Design the left half of a split housing for a manipulator's wrist. Datum: the elevation axis, and the middle plane where the halves meet.

- Forearm tube: 39.5 mm bore, axis 12 mm behind the datum, end face 47 mm above it. It has a hole for an M3 screw 8 mm above that face, 25° round from straight behind toward the left.
- A rope drum 38.6 mm across turns on the datum axis, out to 19.5 mm from the middle plane. Its outer face has a recess 18 mm across, with its floor at 18.4 mm. Its pivot has a bearing 10 mm across and 3 mm wide, starting at 18.7 mm and loaded with up to about 175 N toward the forearm, 100 N from the drum's two ropes and 75 N from the grip cord.
- Three rope pulleys, 22 mm across, run on a 6 mm axle 1 mm in front and 31.5 mm above. The outer ones' bearings reach 16.7 mm from the middle plane, and seat there on the halves.
- A 13 mm shank swings in the middle plane from 60° behind to 120° in front of straight down, and must stop there.
- The right half has holes for two M3 screws, 26.5 mm behind and 39 mm above, and 25.5 mm behind and 21 mm above.

160 a year, wiped daily.

The half is a shell, open at the middle plane, so one milling set-up reaches the whole inside. The bearing seat and axle hole are cut in that set-up and stay true to each other. 6061-T6 mills well, and anodising protects it.

It is 22.5 mm deep. The main pocket goes to 18.8 mm, which leaves a 3.7 mm side wall. A ring round the bearing's boss goes on to 19.9 mm, to clear the drum. The pocket is 40 mm across at the drum, inside a bowl of 23 mm radius, so that wall is 3 mm.

The bearing's hole is blind and leaves 0.7 mm of skin, so the outside stays closed there.

A slot 6.8 mm deep in each half passes the 13 mm shank. Its ends are the elevation stops, which saves separate pins.

On top, half a spigot of 39.38 mm enters the forearm by 15 mm. It has an M3 thread, and two more take the right half's screws.

CAD program (FreeCAD, mm):

```python
"""Left wrist half."""

import math
import FreeCAD as App
import Part
from FreeCAD import Vector

SHIM = 0.1  # on each face of a pulley bearing's inner ring, so that the outer ring runs free
GUIDE_D = 22
GUIDE_HALF = 1.5 + SHIM
FOREARM_D = 42
TUBE_SCREW = 8
SPIGOT_D = 39.5
WRIST_OFFSET, WRIST_TOP, WRIST_R, WRIST_HALF, WRIST_ROOM, WRIST_SLOT = 12, 47, 23, 22.5, 18.8, 6.8
WRIST_GUIDE, WRIST_SCREWS, SPIGOT_ANGLES = (1, 31.5), ((-26.5, 39), (-25.5, 21)), (65, 245)
GEAR_BACK = 19.5
GEAR_GROOVES = (15.1, 17.9)
SHANK_D = 13
DRUM_ROOM = (16, 40, GEAR_BACK + 0.4)
HOUSING_SEAT = 18.7
RANGES = {"roll": (-45, 45), "shoulder": (-60, 25), "elbow": (-50, 50), "azimuth": (-170, 170), "elevation": (-60, 120), "twist": (-160, 160)}
PITCH = {2.5: 0.45, 3: 0.5, 4: 0.7, 5: 0.8, 6: 1, 8: 1.25, 10: 1.5, 12: 1.75}
X = Vector(1, 0, 0)


def polar(r, angle, about=(0, 0)):
    return about[0] + r * math.cos(math.radians(angle)), about[1] + r * math.sin(math.radians(angle))


def rounding(before, corner, after, r):
    """The start, middle and end of the arc that rounds a corner."""
    a = (before - corner).normalize()
    b = (after - corner).normalize()
    half_angle = a.getAngle(b) / 2
    inward = (a + b).normalize()
    reach = r / math.tan(half_angle)
    return corner + a * reach, corner + inward * (r / math.sin(half_angle) - r), corner + b * reach


def line(a, b):
    return Part.LineSegment(a, b).toShape()


def disc(d, low, high, at=(0, 0)):
    """A cylinder along X, centred on (y, z)."""
    return Part.makeCylinder(d / 2, high - low, Vector(low, *at), X)


def block(xs, ys, zs):
    return Part.makeBox(xs[1] - xs[0], ys[1] - ys[0], zs[1] - zs[0], Vector(xs[0], ys[0], zs[0]))


def hole(at, along, d, deep):
    return Part.makeCylinder(d / 2, deep, at, along)


def tapped(at, along, d, deep):
    """Blind thread, drilled three pitches deeper."""
    core, end = (d - PITCH[d]) / 2, deep + 3 * PITCH[d]
    thread = Part.makeCylinder(d / 2, deep, at, along)
    drill = Part.makeCylinder(core, end, at, along)
    point = Part.makeCone(core, 0, 0.6 * core, at + along * end, along)
    return thread.multiFuse([drill, point]).removeSplitter()


axis = -WRIST_OFFSET
back, spigot = axis - FOREARM_D / 2, SPIGOT_D - 0.12

# Body
bowl = [Vector(-WRIST_HALF, *polar(WRIST_R, angle)) for angle in (200, 285, 370)]
front_top = Vector(-WRIST_HALF, 15, WRIST_TOP)
back_top = Vector(-WRIST_HALF, back, WRIST_TOP)
back_low = Vector(-WRIST_HALF, back, 23.5)
top_arc = rounding(bowl[2], front_top, back_top, 6)
back_arc = rounding(back_top, back_low, bowl[0], 30)
outline = Part.Wire([
    Part.Arc(*bowl).toShape(),
    line(bowl[2], top_arc[0]),
    Part.Arc(*top_arc).toShape(),
    line(top_arc[2], back_top),
    line(back_top, back_arc[0]),
    Part.Arc(*back_arc).toShape(),
    line(back_arc[2], bowl[0]),
])
half = Part.Face(outline).extrude(X * WRIST_HALF)
half = half.makeChamfer(2, [e for e in half.Edges if e.CenterOfMass.x < -WRIST_HALF + 0.01])

# Spigot
plug = Part.makeCylinder(spigot / 2, 15, Vector(0, axis, WRIST_TOP))
plug = plug.common(block((-17, 0), (-40, 20), (WRIST_TOP, 70)))
half = half.fuse(plug).removeSplitter()

# Room for the drum, the guide and the cables
room = [
    disc(DRUM_ROOM[1], -WRIST_ROOM, 0),
    disc(GUIDE_D + 3, -WRIST_ROOM, 0, WRIST_GUIDE),
    block((-WRIST_ROOM, 0), (-10, 10), (1, 31)),
    block((-WRIST_ROOM, 0), (axis - 8, axis + 6), (0, 70)),
]
for tool in room:
    half = half.cut(tool)
ring = disc(DRUM_ROOM[1], -DRUM_ROOM[2], -WRIST_ROOM).cut(disc(DRUM_ROOM[0], -DRUM_ROOM[2], -WRIST_ROOM))
half = half.cut(ring).removeSplitter()
half = half.fuse(disc(8, -WRIST_ROOM, -GEAR_GROOVES[0] - GUIDE_HALF, WRIST_GUIDE)).removeSplitter()

# Slot for the shank's swing
low, high = (a - 90 for a in RANGES["elevation"])
end = polar(SHANK_D / 2 + 0.05, low - 90)
sector = [polar(40, low, end), *(polar(45, low + (high - low) * k / 4) for k in range(5)), polar(40, high, end)]
points = [Vector(-WRIST_SLOT, *p) for p in sector]
half = half.cut(Part.Face(Part.makePolygon(points + points[:1])).extrude(X * WRIST_SLOT))

# Holes
half = half.cut(hole(Vector(0, 0, 0), -X, 10, HOUSING_SEAT + 3.1))
half = half.cut(hole(Vector(0, *WRIST_GUIDE), -X, 6, WRIST_HALF))
for p in WRIST_SCREWS:
    half = half.cut(tapped(Vector(0, *p), -X, 3, 9.5))
angle = SPIGOT_ANGLES[1]
half = half.cut(hole(Vector(*polar(spigot / 2, angle, (0, axis)), WRIST_TOP + TUBE_SCREW), -Vector(*polar(1, angle), 0), 3, 17))

result = half.removeSplitter()
Part.show(result)
```
